A tilting cradle that carries up to 100 kg of welding work hangs between two bearings, and this stub shaft joins its left end plate to one of them. Distances count outward from the end plate's face, which has a 25 mm bore, 11 mm deep, and four M6 threads on a 46 mm circle at 45 degrees; the self-aligning bearing, 20 x 47 x 18 mm with a 28 mm inner ring, starts at 56 mm. Below the shaft, a toothed half wheel with an opening of 31 mm radius surrounds it up to 36 mm out, and at 54 mm it enters a 47 mm hole in the side plate. The cradle turns through 90 degrees by hand, the bearing load reaches 1.6 kN, and 300 are needed a year for a dry, dusty workshop.

The bearing sits well out from the cradle, so bending at the root decides the shaft. From the bearing's middle, 65 mm out, to the root above the flange is 57 mm. With a 32 mm body that gives 1.6 kN x 57 mm / 3,217 mm³ = 28 MPa, and the 20 mm seat sees 1.6 kN x 9 mm / 785 mm³ = 18 MPa. Plain S235 is ample, and the part is turned from bar in one piece.

A 24.97 mm spigot, 10 mm long, centres it in the end plate without coming through. The 60 mm flange, 7 mm thick, clears the half wheel by 1 mm. Its four M6 screws resist tipping: 1.6 kN x 65 mm / 46 mm / 2 = 1.1 kN on each of the far pair.

The body tapers to a 27 mm shoulder, which meets the 28 mm inner ring and nothing else of the bearing. The seat is 20.01 mm, for a light press fit.

The model, in OpenSCAD:

```openscad
// Left trunnion.

$fn = 96;
eps = 0.01;

CLEAR_M6 = 6.6;  // ISO 273 clearance hole

function polar(r, angle) = [r * cos(angle), r * sin(angle)];

function bolt_circle(d, count, start = 0) =
    [for (i = [0 : count - 1]) polar(d / 2, start + i * 360 / count)];

HALF_SPAN = 198;
BALL_BORE = 20;
BALL_W = 18;
BALL_SHOULDER = 27;
BALL_Z = 2;
SPINDLE_X = -15;
LEFT = -128;
DECK_T = 10;
END_T = 11;  // the end plates stand proud, and are faced and bored in line after welding
LEFT_FACE = LEFT + DECK_T - END_T;
TRUNNION_D = 32;
STUB_D = 25;
STUB_L = 10;
TRUNNION_RIM = 60;
TRUNNION_RIM_T = 7;
TRUNNION_SCREWS = bolt_circle(46, 4, 45);
LEFT_REACH = HALF_SPAN + BALL_Z + SPINDLE_X + LEFT_FACE;

// Holes right through the flange.
module holes(places, d) {
    for (place = places)
        translate([place[0], place[1], -eps])
            cylinder(d = d, h = TRUNNION_RIM_T + 2 * eps);
}

// Spigot, flange, body and the bearing's seat.
function trunnion_profile(reach) =
    let (
        stub = STUB_D / 2 - 0.015,
        rim = TRUNNION_RIM / 2,
        body = TRUNNION_D / 2,
        seat = BALL_BORE / 2 + 0.005,
        tip = reach + BALL_W
    )
    [
        [stub - 1, -STUB_L], [stub, 1 - STUB_L], [stub, 0],
        [rim, 0], [rim, TRUNNION_RIM_T - 1], [rim - 1, TRUNNION_RIM_T],
        [body + 1, TRUNNION_RIM_T], [body, TRUNNION_RIM_T + 1],
        [body, reach - 2], [BALL_SHOULDER / 2, reach],
        [seat, reach], [seat, tip - 1], [seat - 1, tip]
    ];

module left_trunnion(reach) {
    difference() {
        rotate_extrude()
            polygon(concat(
                [[0, -STUB_L]],
                trunnion_profile(reach),
                [[0, reach + BALL_W]]
            ));
        holes(TRUNNION_SCREWS, CLEAR_M6);
    }
}

left_trunnion(LEFT_REACH);
```
